- Piston of a single-acting lift cylinder that raises a forklift's carriage. Oil acts from below only.
- Datum: the cylinder base's top face, on which the piston rests when lowered.
- Bore 50 mm. The gland that stops the piston lies 835 mm above the base, and its nose touches between 38 and 46 mm in diameter. Travel must be 775 mm.
- Rod: 36 mm in diameter, with an M16 thread 30 mm deep in its end, and an O-ring in a groove 5 to 8.4 mm from that end.
- Bought seals: one U-seal 50 x 42 x 7 mm; two split guide strips, 9.7 mm wide and 1.5 mm thick.
- Relief pressure 155 bar, a push of 30.4 kN.
- Mineral oil; 120 needed each year.

Stops and travel leave 835 - 775 = 60 mm of length. The piston is turned from C45 bar, which takes the knocks at both ends of the stroke.

Its body is 49.5 mm in diameter, so the guide strips touch the bore and the steel doesn't. Their grooves are 46.9 mm in diameter and 10 mm wide, with 22 mm between centres to resist tilting. The U-seal sits lowest, next to the oil, in a groove 42 mm in diameter and 8 mm wide.

The rod enters a socket 36.05 mm wide and 15 mm deep, long enough to cover its O-ring, which stops oil creeping up past the screw. An M16 screw comes from below, its head sunk in a 25 mm counterbore 19 mm deep. The 26 mm of steel between head and rod is clamped.

The push goes straight into the rod's end, at about 30,400 / 670 = 45 MPa, and not through the screw. Grooves and socket are cut in one chucking, which keeps rod and bore in line.

CAD program (build123d, mm):

```python
"""Piston."""

from build123d import *

BORE = 50
ROD_D = 36
PISTON_H = 60
ROD_SOCKET = 15
CLEAR = {3: 3.4, 4: 4.5, 5: 5.5, 6: 6.6, 8: 9, 10: 11, 12: 13.5, 16: 17.5}


def turned(*outline):
    """The half section of a round piece, as (diameter, z) corners."""
    with BuildSketch(Plane.XZ) as section:
        Polygon(*[(d / 2, z) for d, z in outline], align=None)
    return section.sketch


SEAL, SEAL_AT, GUIDE, GUIDES_AT = (42, 8), 6, (46.9, 10), (20, 42)  # groove bottoms and widths

d = BORE - 0.5
grooves = [(SEAL[0], SEAL_AT, SEAL[1]), *[(GUIDE[0], z, GUIDE[1]) for z in GUIDES_AT]]
with BuildPart() as piston:
    revolve(turned((25, 0), (d - 2, 0), (d, 1), *[p for g, z, w in grooves for p in ((d, z), (g, z), (g, z + w), (d, z + w))], (d, PISTON_H - 1),
                   (d - 2, PISTON_H), (ROD_D + 1.05, PISTON_H), (ROD_D + 0.05, PISTON_H - 0.5), (ROD_D + 0.05, PISTON_H - ROD_SOCKET),
                   (CLEAR[16], PISTON_H - ROD_SOCKET), (CLEAR[16], 19), (25, 19)))

result = piston.part
```
